Each outer wing panel of our drone starts with a rib, where it plugs onto the centre wing. Datum: leading edge and flat underside of the 400 mm root chord.

The skins are 1 mm thick, 45.7 mm apart at most over their outer faces. A 6 mm deep glue bead fills the nose. Through the rib pass:
- a 30 mm joiner tube, 106 aft, 24.9 up;
- a 20 mm panel spar, 149 aft, 16 up;
- an 8 mm pin, 276 aft, 13.9 up;
- a 19 by 11 mm plug, 205 aft, 15.9 up.

A latch plate, 14 wide, crosses its top edge 170 aft with its underside 41.3 up. Under the plate a latch block is bonded to the rib's outboard face, on an area 20 wide and 18 high. Joiner and pin run 1° off square.

At 3 g the joiner presses with about 100 N, up or down. Keep it light; room along the span is 6 mm. We need 120 a year, for -25 to +45 °C.

Skins, tubes, plug and latch block are all bonded to this rib, so it is birch plywood, laser-cut and varnished except on the glue faces. I use the full 6 mm: the joiner's 100 N then bears on 30 × 6 mm, only 0.6 MPa.

The outline follows the inside of the skins, less 0.18 mm for epoxy. It starts behind the nose bead and stops at 90% of the chord, where the wing gets too thin to be worth filling. It is drawn for the smaller, outboard face, so the taper never makes it bind.

The joiner and pin holes are 0.3 mm over size, which takes up the 1° tilt through the thickness. The spar, which runs square, gets 0.2 mm. About 19 mm of wood stays between joiner and spar holes.

A shallow notch 15 mm wide lets the latch plate across. Three windows, one ahead of the joiner and two towards the tail, save weight and keep 5 mm to the upper and lower edges, except under the front end of the first: there the underside curves up to the nose and leaves about 2.7 mm.

The part in FreeCAD (millimetres):

```python
"""Root rib.

y runs aft and z up from the flat underside; the root chord's leading edge lies at y = -141, and x = 0 is the middle of the rib's thickness."""

import FreeCAD as App
import Part
from FreeCAD import Vector
from math import radians, sqrt, tan

BOND = 0.18  # epoxy line between a frame and a skin, and between two skins
PLY_THICK = 6
WING_LE = -141
ROOT_CHORD = 400
PANEL_SPAN, TIP_LE, TIP_CHORD, DIHEDRAL, BREAK_GAP = 930, -110, 285, 1, 1
STATIONS = (0, 0.5, 1.25, 2.5, 5, 10, 15, 20, 30, 40, 50, 60, 70, 80, 90, 100)
UPPER = (0, 1.2, 1.95, 2.9, 4.3, 6.1, 7.3, 8.1, 8.8, 8.85, 8.35, 7.4, 6.0, 4.3, 2.3, 0)  # over the chord line
LOWER = (1, 0.68, 0.52, 0.37, 0.2, 0.04, 0)  # share of the nose's height
INCIDENCE, TRAILING = 1.8, 2.6
SKIN, CHIN_RELIEF = 1.0, 0.1  # the ribs stand a little further off the skin under the nose
INNER = SKIN + BOND
BEAD = 6  # a bead of epoxy backs the seam of each leading edge this deep
SPAR_Y = -35
SPAR_Z = 25
JOINER_D = 30
TIP_SPAR_Y, TIP_SPAR_Z, TIP_SPAR_D = 8, 16, 20
PIN_Y = 135
PIN_Z = 14
PIN_D = 8
PANEL_RIB_X = 3
LEAD_Y, LEAD_Z = 64, 16  # way of the aileron lead
PANEL_PLUG = (11, 19)
LATCH_Y = 29
LATCH = (56, 14, 3)
LATCH_Z = 41.3
X = Vector(1, 0, 0)


def spline_speeds(points, steps, first, last):
    """Derivatives at the points of the smooth cubic spline with the given end derivatives."""
    speeds = [first] + [Vector() for _ in points[2:]] + [last]
    for _ in range(80):
        for i in range(1, len(points) - 1):
            a, b = steps[i] - steps[i - 1], steps[i + 1] - steps[i]
            pull = (points[i] - points[i - 1]) * (3 * b / a) + (points[i + 1] - points[i]) * (3 * a / b)
            speeds[i] = (pull - speeds[i - 1] * b - speeds[i + 1] * a) * (0.5 / (a + b))
    return speeds


def spline(points, steps, speeds):
    """Cubic B-spline through the points, from its derivatives there."""
    gaps = [b - a for a, b in zip(steps, steps[1:])]
    poles = [points[0], points[0] + speeds[0] * (gaps[0] / 3)]
    for i in range(1, len(points) - 1):
        before = points[i - 1] + speeds[i - 1] * (gaps[i - 1] / 3)
        after = points[i] - speeds[i] * (gaps[i - 1] / 3)
        poles.append(after + (after - before) * (gaps[i] / gaps[i - 1]))
    poles += [points[-1] - speeds[-1] * (gaps[-1] / 3), points[-1]]
    curve = Part.BSplineCurve()
    curve.buildFromPolesMultsKnots(poles, [4] + [1] * (len(points) - 2) + [4], steps, False, 3)
    return curve


def foil_curve(points, first, last, inset):
    """An aerofoil's contour from the nose aft; first and last are its end directions."""
    steps = [sqrt(s) for s in STATIONS[:len(points)]]
    side = inset if first.z > 0 else -inset
    for _ in range(2):
        start = (points[1] - points[0]).Length / steps[1] * 0.95
        end = (points[-1] - points[-2]).Length / (steps[-1] - steps[-2]) * 1.05
        speeds = spline_speeds(points, steps, first * (start / first.Length), last * (end / last.Length))
        curve = spline(points, steps, speeds)
        points = [p + v.cross(X) * (side / v.Length) for p, v in zip(points, speeds)]
    return curve


def wing_chord(x):
    """Leading edge and chord at x on an outer panel; the centre wing is as x = 0."""
    return WING_LE + (TIP_LE - WING_LE) * x / PANEL_SPAN, ROOT_CHORD + (TIP_CHORD - ROOT_CHORD) * x / PANEL_SPAN


def wing_half(x, upper, inset, count=len(STATIONS)):
    """The wing's upper or lower contour at x, from the chord line at the nose aft."""
    le, chord = wing_chord(x)
    slope = tan(radians(INCIDENCE))
    nose, normal = TRAILING / 2 + chord * slope, Vector(0, slope, 1)
    if upper:
        points = [Vector(0, le + chord * s / 100, nose + chord * (h - s * slope) / 100 + TRAILING * s / 200) for s, h in zip(STATIONS, UPPER)]
        points[-1] = Vector(0, le + chord + slope * TRAILING / 2, TRAILING)
        return foil_curve(points[:count], normal, Vector(0, 1, -0.26 if count == len(STATIONS) else -0.24), inset)
    points = [Vector(0, le + chord * s / 100, nose * h) for s, h in zip(STATIONS, LOWER)]
    return foil_curve(points, normal * -1, Vector(0, 1, 0), inset)


def wing_section(x, inset):
    """What is left of the section at x inside the skins as far as 90% of the chord."""
    top = wing_half(x, True, inset, len(STATIONS) - 1)
    bottom = wing_half(x, False, inset)
    bottom.translate(Vector(0, 0, CHIN_RELIEF))
    start = bottom.parameterAtDistance(0.02 * bottom.length(), bottom.FirstParameter)
    tail, chin = top.EndPoint, bottom.EndPoint
    flat = Part.makePolygon([tail, Vector(0, tail.y, inset), Vector(0, chin.y + 10, inset), chin])
    return Part.Wire([
        top.toShape(),
        *flat.Edges,
        bottom.toShape(start, bottom.LastParameter),
        Part.makeLine(bottom.value(start), top.StartPoint),
    ])


def wing_roof(x, y):
    """Height of the room under the upper skin."""
    points = wing_half(x, True, INNER).toShape().discretize(81)
    a, b = next((a, b) for a, b in zip(points, points[1:]) if b.y >= y)
    return a.z + (b.z - a.z) * (y - a.y) / (b.y - a.y)


def rib_window(x, start, end, web=5):
    """A lightening hole between two stations, as high as the rib allows."""
    roof = [wing_roof(x, y) - web for y in (start, end)]
    corners = [(start, INNER + web), (end, INNER + web), (end, roof[1]), (start, roof[0])]
    outline = Part.makePolygon([Vector(-PLY_THICK, y, z) for y, z in corners + corners[:1]])
    window = Part.Face(outline).extrude(X * (2 * PLY_THICK))
    edges = [e for e in window.Edges if e.BoundBox.XLength > PLY_THICK]
    return window.makeFillet(min(5, (min(roof) - INNER - web) / 2.6), edges)


def through_box(width, height, y, z):
    """A rectangular cutter across the rib, from its low corner."""
    return Part.makeBox(2 * PLY_THICK, width, height, Vector(-PLY_THICK, y, z))


def through_hole(d, y, z):
    return Part.makeCylinder(d / 2, 2 * PLY_THICK, Vector(-PLY_THICK, y, z), X)


def latch_seat():
    width = LATCH[1] + 1
    return through_box(width, 10, LATCH_Y - width / 2, LATCH_Z - 0.2)


PANEL_WINDOWS = [(-122, -60), (85, 122), (148, 195)]


def level_hole(x, z):
    """Height in a panel's rib at x of a tube that lies level at z in the centre wing."""
    return z - (x + BREAK_GAP) * tan(radians(DIHEDRAL))


def make_panel_rib():
    x, thickness = PANEL_RIB_X, PLY_THICK
    small = x + thickness / 2
    section = Part.Face(wing_section(small, INNER))
    rib = section.extrude(X * (thickness / 2)).fuse(section.extrude(X * (-thickness / 2))).removeSplitter()

    # the bead in the nose
    cutters = [through_box(20, 80, wing_chord(small)[0] + BEAD - 20, -10)]
    cutters += [rib_window(small, start, end) for start, end in PANEL_WINDOWS]
    cutters.append(through_hole(TIP_SPAR_D + 0.2, TIP_SPAR_Y, TIP_SPAR_Z))
    for y, z, d in ((SPAR_Y, SPAR_Z, JOINER_D), (PIN_Y, PIN_Z, PIN_D)):
        cutters.append(through_hole(d + 0.3, y, level_hole(x, z)))
    cutters.append(latch_seat())
    width, height = PANEL_PLUG[1] + 0.3, PANEL_PLUG[0] + 0.4
    cutters.append(through_box(width, height, LEAD_Y - width / 2, level_hole(x, LEAD_Z) - height / 2))
    return rib.cut(cutters)


result = make_panel_rib()
Part.show(result)
```
